An LED on the host's board has to be seen past a fan. This piece takes the first leg: from the LED up and back to a second light guide.

Take the centre of the entry face, just before the LED, as datum. Light enters going back. It must leave going back from a point 26.7 behind, 12.7 higher and 0.4 to the right. The second guide's window is 3.5 wide and 3.2 high, and stands 9.1 further on, 0.9 to the left of that point.

A plastic wall runs alongside, its face 2.6 to the right of the datum. It has two 1.8 holes, 16 behind and 12.7 up, and 6.1 behind and 8 up. Each has a land 0.6 thick, then a 2.6 counterbore for whatever holds the piece. A floor opening lets the piece pass down 6.1 behind the datum. Warm moving air, no load. 60,000 a year.

Light has to turn twice, up and then back, so I use a crank in clear polycarbonate with a 45-degree face at each bend. Its critical angle is about 39 degrees, so those faces reflect without a coating. They are polished in the mould, and the gate stays away from them and from the ends.

The entry is a 3.2 round rod, which forgives some error in the LED's place. The rest is a bar 2.2 wide and 2.6 high, one section throughout so that it cools evenly.

Two 2.3 bosses stand it 1.1 off the wall, so little of its side touches plastic. From them 1.6 pegs pass the holes and are heat-staked to heads 2.4 across and 0.4 high, sunk in the counterbores. That needs no clip or glue on an optical part.

The model, in FreeCAD:

```python
"""Light pipe. Two mirror faces at 45 degrees turn the light of the host's LED up, and back to the second light guide.

The brief's datum, the centre of the entry face, lies at (-0.4, -33, 4.8); x points right, y back and z up.
"""

import FreeCAD as App
import Part
from FreeCAD import Vector

ARM_T = 1.8
PIPE_X, PIPE_W, PIPE_H = -3.1, 2.2, 2.6
PIPE_END, PIPE_LEG, PIPE_TIP, PIPE_HIGH, PIPE_LOW, PIPE_ROD = -6.3, -26.9, -33, 17.5, 4.8, 3.2
PIPE_ROD_X = -0.4  # off the bar's middle
PIPE_PEGS = [(-17, PIPE_HIGH), (PIPE_LEG, 12.8)]
PIPE_PEG = 1.6
PIPE_LAND = 0.6
PIPE_HEAD = 2.4
PIPE_HEAD_H = 0.4
PIPE_GRIP = PIPE_LAND + PIPE_HEAD_H * (PIPE_HEAD / PIPE_PEG) ** 2  # a peg's length as moulded
staked = True

h, arm = PIPE_H / 2, -ARM_T / 2 - PIPE_X
mirror = 0.8 * PIPE_H
crank = [
    (PIPE_END, PIPE_HIGH + h),
    (PIPE_LEG - h + mirror, PIPE_HIGH + h),
    (PIPE_LEG - h, PIPE_HIGH + h - mirror),
    (PIPE_LEG - h, PIPE_LOW - h),
    (PIPE_LEG + h - mirror, PIPE_LOW - h),
    (PIPE_LEG + h, PIPE_LOW - h + mirror),
    (PIPE_LEG + h, PIPE_HIGH - h),
    (PIPE_END, PIPE_HIGH - h),
]
points = [Vector(-PIPE_W / 2, y, z) for y, z in crank]
pipe = Part.Face(Part.makePolygon(points + points[:1])).extrude(Vector(PIPE_W, 0, 0))

rod = Part.makeCylinder(
    PIPE_ROD / 2,
    PIPE_LEG - h + 0.5 - PIPE_TIP,
    Vector(PIPE_ROD_X, PIPE_TIP, PIPE_LOW),
    Vector(0, 1, 0),
)
pipe = pipe.fuse(rod)

end = (PIPE_HEAD, PIPE_HEAD_H) if staked else (PIPE_PEG, PIPE_GRIP - PIPE_LAND)
for start, (across, length) in ((0, (PIPE_H - 0.3, arm)), (arm, (PIPE_PEG, PIPE_LAND)), (arm + PIPE_LAND, end)):
    pegs = [
        Part.makeCylinder(across / 2, length, Vector(start, y, z), Vector(1, 0, 0))
        for y, z in PIPE_PEGS
    ]
    pipe = pipe.multiFuse(pegs)

result = pipe.removeSplitter()
Part.show(result)
```
